A camera turret of about 0.8 kg hangs inside an aircraft's belly on four rubber isolators. It needs a deck to hang from. Stations run aft from the nose tip, heights from the sill.

The isolators' tops lie 28 mm below the sill, on an 84 mm circle about station 430, on the diagonals. Each has an M3 thread only 4 mm deep. Camera leads come forward above the deck and drop down the turret's axis into a hollow shaft.

At this height the belly's inside is 97 mm out each side at station 380, widening to 103 mm at station 528, where an open frame with an 18 mm rim stands. A battery tray lies 20 mm above the isolators' tops, with openings through which a screwdriver can reach. Landing brings 5 g, so 39 N. We build 60 aircraft a year.

I make the deck a shelf that fills the belly's width, so its two outer sides and its rear corners can all be bonded. The 39 N then spreads over some 330 mm of glue line, and the belly gains a stiff floor above the turret's opening.

It is 3 mm plywood, laser-cut. The shallow threads suit that thickness: an M3 × 6 screw passes 3 mm of wood and enters 3 mm of the 4 mm thread without bottoming. The four 3.4 mm holes sit on the 84 mm circle.

A 44 mm hole on the turret's axis lets the leads bend down into the shaft without rubbing. Two lengthwise slots of 90 × 30 mm and one crosswise slot of 80 × 36 mm take out weight. They stay clear of the isolators, so each screw keeps solid wood round it. The front edge stops at station 380, 20 mm ahead of the front screws.

CAD program (FreeCAD, mm):

```python
"""Turret deck. y is the station; z = 0 is the middle of the plywood, 26.5 mm below the sill."""

import math
import FreeCAD as App
import Part
from FreeCAD import Vector

BOND = 0.12  # glue line
PLY = 3
M3_CLEAR = 3.4
HULL = [
    (0, 12, -46, -70, -58, 2.0, 2.0),
    (100, 46, 7, -90, -46, 2.1, 2.3),
    (190, 70, 49, -97, -30, 2.4, 2.7),
    (270, 86, 76, -100, -9, 2.6, 3.0),
    (330, 95, 92, -101, 0, 2.7, 3.3),
    (500, 105, 121, -103, 0, 2.9, 4.4),
    (630, 105, 135, -104, 0, 3.0, 5.6),
    (850, 105, 142, -105, 0, 3.0, 7.0),
    (1100, 105, 142, -105, 0, 3.0, 7.0),
    (1450, 105, 141, -105, 0, 3.0, 7.0),
    (1790, 105, 131, -105, 0, 3.0, 7.0),
    (1835, 105, 129, -105, 0, 3.0, 7.0),
    (1925, 105, 125, -105, -34, 3.1, 5.4),
    (2100, 102, 106, -104, -34, 2.8, 4.4),
    (2300, 86, 69, -99, -34, 2.4, 3.0),
    (2485, 54, 20, -88, -34, 2.0, 2.0),
]
NOSE_DOME = 22
DRAFT = 1.5
HULL_SKIN = 1.1
FRAME_Y = 530
TURRET_Y = 430
TURRET_Z = -158
DRUM_TOP = 86
GIMBAL_LENGTH = 24
HUB = 3
ISOLATOR_PCD = 84
ISOLATOR = (10, 15)
PLATE = 2
PLATE_Z = DRUM_TOP + HUB + GIMBAL_LENGTH
DECK_Z, DECK_FRONT = TURRET_Z + PLATE_Z + PLATE + ISOLATOR[1], 380


def tan(degrees):
    return math.tan(math.radians(degrees))


def steps(first, last, count):
    return [first + (last - first) * k / count for k in range(count + 1)]


def spline(points):
    curve = Part.BSplineCurve()
    curve.interpolate(Points=points, Parameters=[float(k) for k in range(len(points))])
    return curve.toShape()


def faired(rows, at):
    """The row at a station, on curves that pass through the given rows and never overshoot them."""
    rates = [[(v - u) / (b[0] - a[0]) for u, v in zip(a, b)] for a, b in zip(rows, rows[1:])]
    k = max([0, *(i for i, row in enumerate(rows[:-1]) if row[0] <= at)])
    slope = lambda i: [2 * p * q / (p + q) if p * q > 0 else 0 for p, q in zip(rates[max(i - 1, 0)], rates[min(i, len(rates) - 1)])]
    h = rows[k + 1][0] - rows[k][0]
    t = (at - rows[k][0]) / h
    return [(1 + 2 * t) * (1 - t) ** 2 * a + t * (1 - t) ** 2 * h * p + t * t * (3 - 2 * t) * b + t * t * (t - 1) * h * q
            for a, b, p, q in zip(rows[k], rows[k + 1], slope(k), slope(k + 1))][1:]


def hull_surface(y, angle, side=1):
    """A point on the upper (1) or lower (-1) half; the angle runs from the left edge (0) to the right (180)."""
    half, top, bottom, mid, *fullness = faired(HULL, y)
    dome = math.sqrt(1 - max(1 - y / NOSE_DOME, 0) ** 2)
    high = (top if side > 0 else bottom) - mid
    n, c, s = fullness[side < 0], math.cos(math.radians(angle)), math.sin(math.radians(angle))
    r = (abs(c) ** n + abs(s) ** n) ** (-1 / n)
    return Vector((half - tan(DRAFT) * abs(high) * r * s) * r * c * dome, y, mid + high * r * s * dome)


def hull_normal(y, angle, side=1):
    around = hull_surface(y, angle + 0.05, side) - hull_surface(y, angle - 0.05, side)
    along = hull_surface(y + 0.02, angle, side) - hull_surface(y - 0.02, angle, side)
    normal = along.cross(around)
    normal.normalize()
    return normal * side


def hull_point(y, angle, side=1, inset=0):
    """The same point on a surface that lies inset under the skin's outside."""
    point, n = hull_surface(y, angle, side), hull_normal(y, angle, side)
    across = Vector(n.x, 0, n.z if 0 < angle < 180 else 0)
    return point - across * (inset / across.Length ** 2)


def hull_arch(y, side, inset=0):
    return [hull_point(y, angle, side, inset) for angle in steps(0, 180, 24)]


SEAT = HULL_SKIN + BOND


def plate(face, thickness=PLY):
    return face.translated(Vector(0, 0, -thickness / 2)).extrude(Vector(0, 0, thickness))


def shelf_outline(front, z):
    """A shelf that fills the belly at this height, back to the open frame."""
    def half_width(y):
        arch = hull_arch(y, -1, SEAT)
        a, b = next((a, b) for a, b in zip(arch, arch[1:]) if b.z < z)
        return a.x + (b.x - a.x) * (z - a.z) / (b.z - a.z)

    edge = [Vector(half_width(y), y, 0) for y in steps(front, FRAME_Y - PLY / 2 - 0.1, 8)]
    opposite = [Vector(-p.x, p.y, 0) for p in reversed(edge)]
    return Part.Face(Part.Wire([
        spline(edge),
        Part.makeLine(edge[-1], opposite[0]),
        spline(opposite),
        Part.makeLine(opposite[-1], edge[0]),
    ]))


def slot(x, y, length, width, rotation=0):
    """A round-ended slot of this overall length, centred on x, y."""
    a, r = (length - width) / 2, width / 2
    wire = Part.Wire([
        Part.LineSegment(Vector(-a, -r, 0), Vector(a, -r, 0)).toShape(),
        Part.Arc(Vector(a, -r, 0), Vector(a + r, 0, 0), Vector(a, r, 0)).toShape(),
        Part.LineSegment(Vector(a, r, 0), Vector(-a, r, 0)).toShape(),
        Part.Arc(Vector(-a, r, 0), Vector(-a - r, 0, 0), Vector(-a, -r, 0)).toShape(),
    ])
    wire.Placement = App.Placement(Vector(x, y, 0), App.Rotation(Vector(0, 0, 1), rotation))
    return Part.Face(wire)


cuts = [Part.makeCylinder(22, PLY, Vector(0, TURRET_Y, -PLY / 2))]
for angle in (45, 135, 225, 315):
    x = ISOLATOR_PCD / 2 * math.cos(math.radians(angle))
    y = TURRET_Y + ISOLATOR_PCD / 2 * math.sin(math.radians(angle))
    cuts.append(Part.makeCylinder(M3_CLEAR / 2, PLY, Vector(x, y, -PLY / 2)))
for x in (66, -66):
    cuts.append(plate(slot(x, 460, 90, 30, rotation=90)))
cuts.append(plate(slot(0, 492, 80, 36)))

result = plate(shelf_outline(DECK_FRONT, DECK_Z)).cut(cuts)
Part.show(result)
```
